- Job: carries the knee servo of a walking robot's right leg and hangs from its hip.
- Datum: hip pitch axis, along x; x to the robot's left (inward), y back, z up, in mm.
- Hip bracket: fills x −21 to 11.3, with a boss round its pivot to x −22.6. Its horn lies at x 13.8 to 15.3, arm down; a pivot screw with a 3 mm shoulder stands outside, in line.
- Knee axis: parallel, at y 3.2, z −36.4. Servo base x −18, shaft inward, motor end forward; case 22.8 × 12.2 × 23, gear boss to 28.5, shaft 6 from its end, lead at the rear.
- Shin plates: inner faces at x 13.8 and −23, up to 4 thick, rounded to radius 6.5 at the knee, which bends 110° back. The outer one turns on a pivot screw. A bar joins them; with the leg straight it lies 4 to 15 ahead of the knee's axis and 8.7 to 21 below it, nowhere nearer than 14.3.
- Load: 7 N, with 0.07 N m sideways at the hip, and up to 0.21 for about a second as the robot rises from a straddle; knee 0.09 N m, 0.21 at stall.
- Quantity: 50 a year.

Thigh and shin both reach round a servo of the same length, so their plates run in the same planes. The thigh's plates are cut back to about 8 mm from the knee's axis, which lets the shin's rounded ends turn with 1.5 mm to spare.

Two plates, 4 mm inside for the horn and 3.3 mm outside for the pivot, grip the hip bracket. A block across their lower front joins them and holds the servo. I print it in PLA, front down, so that both plates bend along their layers under side load.

The servo comes in from behind between the plates and drops into its tray. Its front tab lies in an open groove, which would weaken the tray. An M2 × 12 screw through both of the groove's walls clamps the tab and ties them together. At the rear, the lead's slot has a rising floor that turns it up, away from the bending shin.

CAD program (CadQuery, mm):

```python
"""Right thigh."""

import math
import cadquery as cq

SERVO_NEAR, SERVO_FAR, SERVO_WIDE = -6, 16.8, 12.2
SERVO_TOP = 23
BOSS_TOP = 28.5
SPLINE_TOP = 32.5
BOSS_D = 11.8
IDLER_BOSS_D = 5.6
TAB_UNDER, TAB_TOP, TAB_OUT, TAB_HOLE_OUT = 18.5, 21, 4.7, 2.35
TAB_HOLES = (SERVO_NEAR - TAB_HOLE_OUT, SERVO_FAR + TAB_HOLE_OUT)
SPLINE_D = 4.8
LEAD_Z = 3  # the lead leaves the case at the shaft's end, this far above its base
HUB_D = 7
HORN_UNDER = 31.8
HORN_TOP = 33.3
HORN_REACH = 13
HORN_TIP_D = 4
FIT, GAP, LEAD_IN = 0.2, 0.4, 0.5  # a side in a pocket; between links that turn; chamfer at a mouth
CLEAR_D, ACCESS_D, ACCESS_SLOT, HEAD_BORE_D = 2.4, 4.2, 3, 4.6
HORN_FIT, BOSS_ROOM = 0.15, 0.3  # a side of a horn; over a servo's top
RIB_D, CRUSH, HORN_RIB_X = 2, 0.05, 11  # crush ribs, and how far each stands into what it grips
NUT_FLATS, NUT_THICK, NUT_SEAT = 4, 1.2, 14.4  # DIN 562 M2, and where it bears along the servo's shaft
NUT_STOP = (0.5, 0.9)  # height and length of the two shoulders in a nut's slot
END_WALL, FRONT_WALL = 5.3, 5.9  # past the end of a servo's case: at most carriers, and at the front of thigh and ankle
TAB_GROOVE, NUT_WINDOW = 3.8, 4.2  # across the front of thigh and ankle: the open groove in which the tab shows, and the window beside it
BRIDGE_SEAT, BRIDGE_PAD_D = 24.6, 4  # the screw that bridges that groove: where its head bears along the servo's shaft, and the pad that it draws onto the tab
LEAD_WAY = 4.4
SHELL = 1.6  # round a cored pocket
PIVOT_WALL, CARRIER_TOP = 4.6, 31.4
HORN_SKIN, HORN_CHEEK, PIVOT_CHEEK, PIVOT_WEB = 1, 4, 3.3, 1.9
SHOULDER_D = 3
SHOULDER_SUNK = 1
INSERT_D = 3
PIVOT_HOLE_D, PIVOT_BORE_D = 3.2, 5
FORK_RAMP, FORK_NOSE_WIDE = 1.5, 28  # the lead-in inside a fork's noses
BASE_X = 18  # a servo's base from its link's middle: shaft inward
INNER_PLATE = (BASE_X - HORN_UNDER - HORN_CHEEK, BASE_X - HORN_UNDER)
OUTER_PLATE = (BASE_X + PIVOT_WALL + GAP, BASE_X + PIVOT_WALL + GAP + PIVOT_CHEEK)
EDGE = 0.6  # chamfer on the links' edges
KNEE_Y = 3.2
THIGH = 36.4
BOSS_R = 3
PIVOT_BOSS_D = 8
GEAR_END = BASE_X - BOSS_TOP
RIM = SERVO_WIDE / 2 + 0.6
KNEE_OUT = 21.8
THIGH_R, THIGH_FLOOR, THIGH_BEND_Z, THIGH_REAR = 6, 1.6, -28, [(12.5, -7), (11.5, -17.2)]
THIGH_NOTCH = [(-2.9, -31.1), (-11, -THIGH - SERVO_WIDE / 2 - THIGH_FLOOR)]
KNEE_LIFT, KNEE_LEAD_SLOT = RIM + SERVO_WIDE / 2 + BOSS_ROOM, 4
DOWN, FORE, IN = (0, 0, -1), (0, -1, 0), (-1, 0, 0)
KNEE_SEAT = cq.Location(cq.Plane((BASE_X, KNEE_Y, -THIGH), FORE, IN))
HIP_FORK = cq.Location(cq.Plane((BASE_X, 0, 0), DOWN, IN))


def block(xs, ys, zs):
    """A box between two values on each axis."""
    size = [abs(b - a) for a, b in (xs, ys, zs)]
    return cq.Workplane("XY").box(*size, centered=False).translate((min(xs), min(ys), min(zs)))


def rod(d, z0, z1, x=0, y=0):
    return cq.Workplane("XY", origin=(x, y, min(z0, z1))).circle(d / 2).extrude(abs(z1 - z0))


def belt(workplane, corners):
    """The outline of a belt laid counterclockwise round (x, y, radius) corners; radius 0 is a sharp corner."""
    runs = []
    for (x0, y0, r0), (x1, y1, r1) in zip(corners, corners[1:] + corners[:1]):
        turn = math.atan2(y1 - y0, x1 - x0) - math.acos((r0 - r1) / math.hypot(x1 - x0, y1 - y0))
        runs.append(((x0 + r0 * math.cos(turn), y0 + r0 * math.sin(turn)), (x1 + r1 * math.cos(turn), y1 + r1 * math.sin(turn))))
    outline = workplane.moveTo(*runs[0][0])
    for (_, b), (c, _) in zip(runs, runs[1:] + runs[:1]):
        outline = outline.lineTo(*b)
        if math.dist(b, c) > 1e-6:
            outline = outline.tangentArcPoint(c, relative=False)
    return outline.close()


def plate(corners, span, side):
    """A belt's outline on YZ, between two values across it, with its rim chamfered on one side."""
    outline = belt(cq.Workplane("YZ", origin=(span[0], 0, 0)), corners)
    return outline.extrude(span[1] - span[0]).faces(side).edges().chamfer(EDGE)


def nut_slot(reach):
    """About the screw's axis, with the servo toward -x. The nut goes in from the servo's pocket, between two crush ribs and up to two shoulders, and the servo shuts it in; the slot runs on to the outside, for a pin to push it out."""
    half, wall, stop, zs = NUT_FLATS / 2 + FIT, FIT - TAB_HOLE_OUT, NUT_FLATS / 2 + CRUSH, (NUT_SEAT - NUT_THICK - 2 * FIT, NUT_SEAT)
    side = [(-TAB_HOLE_OUT, half + LEAD_IN), (wall, half + LEAD_IN), (wall + LEAD_IN, half), (stop, half), (stop, half - NUT_STOP[0]),
            (stop + NUT_STOP[1], half - NUT_STOP[0]), (stop + NUT_STOP[1], half), (reach, half)]
    slot = cq.Workplane("XY", origin=(0, 0, zs[0])).polyline([(x, -y) for x, y in side] + side[::-1]).close().extrude(zs[1] - zs[0])
    for y in (-1, 1):
        slot = slot.cut(rod(RIB_D, *zs, y=y * (NUT_FLATS / 2 + RIB_D / 2 - CRUSH)))
    return slot


def nut_window(x, out):
    """The square window in a carrier's front: a shallow mouth over the nut's slot, and beside the nut a pocket in which the screw's tip shows."""
    face, ys, foot = x + out * (FRONT_WALL - TAB_HOLE_OUT), (-NUT_FLATS / 2 - FIT, NUT_FLATS / 2 + FIT), NUT_SEAT - NUT_WINDOW
    return block((face, face - out * LEAD_IN), ys, (foot, NUT_SEAT)).union(block((face, x), ys, (foot, NUT_SEAT - NUT_THICK - 2 * FIT)))


def servo_pocket(mouth, reach=14):
    """Room for an MG90S (22.8 x 12.2 x 28.5) that drops in sideways with its lead, with its tab grooves and screw holes; the grooves run through the walls."""
    ends, top = (SERVO_NEAR - FIT, SERVO_FAR + FIT), BOSS_TOP + BOSS_ROOM
    across = (-SERVO_WIDE / 2 - FIT, reach)
    long, tall = ends[1] - ends[0], SERVO_TOP + FIT
    flare = (
        cq.Workplane("XZ", origin=(sum(ends) / 2, mouth - LEAD_IN, (SERVO_TOP - FIT) / 2))
        .rect(long, tall)
        .workplane(offset=-LEAD_IN)
        .rect(long + 2 * LEAD_IN, tall + 2 * LEAD_IN)
        .loft()
    )
    pocket = (
        block(ends, across, (-FIT, top))
        .union(flare)
        .union(rod(HUB_D + 2 * GAP, BOSS_TOP, CARRIER_TOP + FIT))
        .union(block((-SPLINE_D / 2 - BOSS_ROOM, SPLINE_D / 2 + BOSS_ROOM), (0, reach), (BOSS_TOP, CARRIER_TOP + FIT)))
    )
    for x, case_end, out, fixing in zip(TAB_HOLES, (SERVO_NEAR, SERVO_FAR), (-1, 1), ("nut", "bridge")):
        tab_ends = (case_end, case_end + out * (TAB_OUT + BOSS_R))
        if fixing == "bridge":
            head = BRIDGE_SEAT
            # The pad's cone leads the tab in
            rise = TAB_UNDER + TAB_GROOVE - TAB_TOP
            pad = cq.Solid.makeCone(BRIDGE_PAD_D / 2, BRIDGE_PAD_D / 2 + rise, rise, cq.Vector(x, 0, TAB_TOP))
            slot = block(tab_ends, across, (TAB_UNDER, TAB_UNDER + TAB_GROOVE)).cut(pad)
            pocket = pocket.union(nut_window(x, out))
        else:
            head = TAB_TOP
            slot = block(tab_ends, across, (TAB_UNDER, TAB_TOP + BOSS_ROOM))
        pocket = (
            pocket.union(slot)
            # The screw head's bore opens into the pocket
            .union(block((x, x - out * ACCESS_D), (-ACCESS_SLOT / 2, ACCESS_SLOT / 2), (head, top)))
            .union(rod(ACCESS_D + FIT, head, HORN_UNDER + HORN_CHEEK, x))
            .union(rod(CLEAR_D, TAB_UNDER - 8.5, head, x))
            .union(nut_slot(reach).rotate((0, 0, 0), (0, 0, 1), 90 - 90 * out).translate((x, 0, 0)))
        )
    # A step under the free gear end stiffens the floor
    pocket = pocket.cut(block((BOSS_D / 2 + BOSS_ROOM, ends[1]), (across[0], -IDLER_BOSS_D / 2 - BOSS_ROOM), (SERVO_TOP + BOSS_ROOM, top)))
    shoulder_d = SHOULDER_D + FIT / 2
    return (
        pocket.union(rod(INSERT_D, -PIVOT_WALL, 0))
        .union(rod(shoulder_d, -PIVOT_WALL, SHOULDER_SUNK - PIVOT_WALL))
        .union(cq.Solid.makeCone(shoulder_d / 2 + LEAD_IN, shoulder_d / 2, LEAD_IN, cq.Vector(0, 0, -PIVOT_WALL)))
    )


def horn_ribs():
    """Where the crush ribs stand: on both flanks of a horn's hub and of its tip."""
    slope = math.asin((HUB_D - HORN_TIP_D) / 2 / HORN_REACH)
    off = RIB_D / 2 - CRUSH
    flank = (HUB_D / 2 + off - HORN_RIB_X * math.sin(slope)) / math.cos(slope)
    return [(x, side * y) for side in (1, -1) for x, y in ((0, HUB_D / 2 + off), (HORN_RIB_X, flank))]


def horn_pocket(nose):
    """The keyed pocket of a horn, with four crush ribs that leave it no play, and its screw's counterbore.
    A fork, whose cheeks end at nose from the axis, slides over the horn through a flared channel, and has a pivot hole in its other cheek."""
    half, seat, inside = HUB_D / 2 + HORN_FIT, HORN_TOP + HORN_SKIN, -PIVOT_WALL - GAP
    thick = HORN_TOP - HORN_UNDER
    base = cq.Workplane("XY", origin=(0, 0, HORN_UNDER))
    channel = base.polyline([(0, half), (-half, half), (-10, half + 1.5), (-10, -half - 1.5), (-half, -half), (0, -half)]).close().extrude(thick)
    ribs = cq.Workplane("XY", origin=(0, 0, HORN_UNDER)).pushPoints(horn_ribs()).circle(RIB_D / 2).extrude(thick)
    pocket = (
        belt(cq.Workplane("XY", origin=(0, 0, HORN_UNDER)), [(0, 0, half), (HORN_REACH, 0, HORN_TIP_D / 2 + HORN_FIT)])
        .extrude(thick)
        .union(channel)
        .cut(ribs)
        .union(rod(CLEAR_D, HORN_TOP, seat))
        .union(rod(HEAD_BORE_D, seat, seat + 6))
        .union(rod(PIVOT_HOLE_D, inside, inside - PIVOT_WEB))
        .union(rod(PIVOT_BORE_D, inside - PIVOT_WEB, inside - 8))
    )
    # Lead-in ramps on both cheeks, and on the channel's floor
    for face, way, wide in ((HORN_UNDER, 1, FORK_NOSE_WIDE), (inside, -1, FORK_NOSE_WIDE), (HORN_TOP, 1, HUB_D)):
        ramp = [(FORK_RAMP - nose, face), (-FORK_RAMP - nose, face), (-FORK_RAMP - nose, face + way * 2 * LEAD_IN)]
        pocket = pocket.union(cq.Workplane("XZ").polyline(ramp).close().extrude(wide / 2, both=True))
    return pocket


def make_left_thigh():
    front, back = KNEE_Y - SERVO_FAR - FRONT_WALL, KNEE_Y - SERVO_NEAR + END_WALL
    top, bottom = RIM - THIGH, THIGH_NOTCH[1][1]
    side = [(0, 0, THIGH_R), (front, THIGH_BEND_Z, 0), (front, bottom, 0), (*THIGH_NOTCH[1], 0), (*THIGH_NOTCH[0], 0), (*THIGH_REAR[1], 0), (*THIGH_REAR[0], 0)]
    thigh = (
        plate(side, INNER_PLATE, "<X")
        .union(plate(side, OUTER_PLATE, ">X"))
        .union(block((GEAR_END, KNEE_OUT), (front, back), (bottom, top)))
        .union(rod(PIVOT_BOSS_D, -PIVOT_WALL, 0).val().moved(KNEE_SEAT))
        .union(block((INNER_PLATE[1], OUTER_PLATE[0]), (front, THIGH_NOTCH[1][0]), (bottom, top)))
        .cut(servo_pocket(RIM).val().moved(KNEE_SEAT))
        .cut(horn_pocket(THIGH_R).val().moved(HIP_FORK))
    )
    # Relief for the knee's spline on its way in
    thigh = thigh.cut(block((BASE_X - SPLINE_TOP - 0.3, INNER_PLATE[1]), (KNEE_Y - SPLINE_D / 2 - 0.4, back), (-THIGH, KNEE_LIFT - THIGH + SPLINE_D / 2 + 0.4)))
    # The lead's slot; its floor rises and turns the lead up, over the sweep of the shin's bar
    case_end, floor = KNEE_Y - SERVO_NEAR, -THIGH - LEAD_WAY / 2
    lead_slot = (
        cq.Workplane("YZ", origin=(BASE_X - LEAD_Z, 0, 0))
        .polyline([(case_end, floor), (case_end + SHELL, floor), (back, LEAD_IN - THIGH), (back, top), (case_end, top)])
        .close()
        .extrude(KNEE_LEAD_SLOT / 2, both=True)
    )
    return thigh.cut(lead_slot)


left = make_left_thigh()

result = left.mirror("YZ")
```
